At the closed end of our pump's rotor can we need a piece that carries the rear bearing and gives the installer a way in. Through it he lets out air, and with a screwdriver he frees a stuck shaft.

Measure from the inner face of the can's end, backward positive. The can is 0.5 mm stainless 304 with a 24.1 mm hole, and must be joined watertight.

- Bearing: ceramic, 20.04 mm outside, 12 mm long. Its running face is at −10.8 mm.
- Shaft: 11.96 mm, slotted end at −0.5 mm.
- Motor housing: 20 mm bore from +3.5 to +12.5 mm. Vented water must not get past it into the motor.
- Vent plug: M10 × 1, with an 11 × 2 mm O-ring on an 11.4 mm shoulder under a 19.5 mm head. The head seats at +13.5 mm.

Inside is water at 10 bar and up to 110 °C. The rotor's end comes no nearer than −10.8 mm. We make 100,000 pumps yearly, each with one.

This is a stepped round part with a bearing seat and a thread, so it is turned from bar. Stainless 304 matches the can and welds to it.

A 25.6 mm collar stays inside the can while the 24 mm body passes through the hole. Pressure on the hole's area, 1.0 × π × 12² = 450 N, pushes the collar against the can's end. The weld mainly has to seal.

The bearing presses 0.04 mm tight into a 20 mm seat, 9.2 mm deep, whose floor fixes its running face. Behind it the M10 × 1 hole lies on the shaft's axis, so it serves for both air and screwdriver.

The plug's head stops on the end face. A recess 1.6 mm deep then squeezes the 2 mm ring by 0.4 mm.

The 19.92 mm nose centres in the housing and stands 1 mm out of it. Its groove, 17.6 mm at the root and 2 mm wide, takes a 1.5 mm cord squeezed by 0.3 mm. The body's shoulder stays 0.6 mm short of the housing, so it carries no thrust.

CAD program (build123d, mm):

```python
"""Bearing holder. z runs backward from the collar's front face; the inner face of the can's end is at z = 8."""

from build123d import *

SEAM = 26
SPIGOT_L = 2
MOTOR_L = 96
TAIL_D, TAIL_L, TAIL_PROUD, TAIL_FLOAT = 20, 9, 1, 0.6
STACK_X = 50.5
STACK_L = 40
DISC_T = 0.5
RING_L = 5.5
SLEEVE_NOSE = 1.5
CAN_T = 0.5
CAN_L = 86
BEARING_D = 20
BEARING_L = 12
PLAY = 0.04
END_FLOAT = 0.7
HOLDER_D, HOLDER_COLLAR, COLLAR_L = 24, 25.6, 8
TAIL_GROOVE_D = 17.6
TAIL_GROOVE_W = 2
TAIL_GROOVE_AT = 5
PLUG_THREAD = 10
PLUG_CORD = 2
PLUG_SHOULDER = (11.4, 1.4)
CAN_X = SEAM - SPIGOT_L - CAN_T
SLEEVE_X = STACK_X - RING_L - DISC_T
CLAD_L = STACK_L + 2 * (STACK_X - SLEEVE_X)
REAR_BEARING_X = SLEEVE_X + CLAD_L + SLEEVE_NOSE + END_FLOAT
PLUG_X = SEAM + MOTOR_L + TAIL_PROUD
HOLDER_X = CAN_X + CAN_L - COLLAR_L
BASE = (Align.CENTER, Align.CENTER, Align.MIN)


def outline(points):
    """A polygon; a third number rounds that corner."""
    with BuildSketch() as sketch:
        Polygon(*[p[:2] for p in points], align=None)
        for x, y, radius in (p for p in points if len(p) == 3):
            fillet(sketch.vertices().sort_by_distance((x, y, 0))[0], radius)
    return sketch.sketch


def turned(points):
    """An outline of (r, z), revolved about z."""
    with BuildPart() as part:
        with BuildSketch(Plane.XZ):
            add(outline(points))
        revolve(axis=Axis.Z)
    return part.part


def ring(outer, inner, length):
    with BuildPart() as part:
        Cylinder(outer / 2, length, align=BASE)
        Hole(inner / 2)
    return part.part


HOLDER_L, HOLDER_SEAT, NOSE_L = PLUG_X - HOLDER_X, REAR_BEARING_X + BEARING_L - HOLDER_X, TAIL_PROUD + TAIL_L + TAIL_FLOAT
PLUG_SEAT_D, PLUG_SEAT_DEPTH = PLUG_SHOULDER[0] + 2.5 * PLUG_CORD, 0.8 * PLUG_CORD

shoulder = HOLDER_L - NOSE_L
with BuildPart() as holder:
    add(turned([(0, 0), (HOLDER_COLLAR / 2, 0), (HOLDER_COLLAR / 2, COLLAR_L), (HOLDER_D / 2, COLLAR_L), (HOLDER_D / 2, shoulder), (TAIL_D / 2 - PLAY, shoulder), (TAIL_D / 2 - PLAY, HOLDER_L), (0, HOLDER_L)]))
    Cylinder(BEARING_D / 2, HOLDER_SEAT, align=BASE, mode=Mode.SUBTRACT)
    with Locations((0, 0, HOLDER_L)):
        CounterBoreHole(PLUG_THREAD / 2, PLUG_SEAT_D / 2, PLUG_SEAT_DEPTH)  # M10 x 1
    with Locations((0, 0, HOLDER_L - TAIL_GROOVE_AT - TAIL_GROOVE_W / 2)):
        add(ring(HOLDER_D, TAIL_GROOVE_D, TAIL_GROOVE_W), mode=Mode.SUBTRACT)

result = holder.part
```
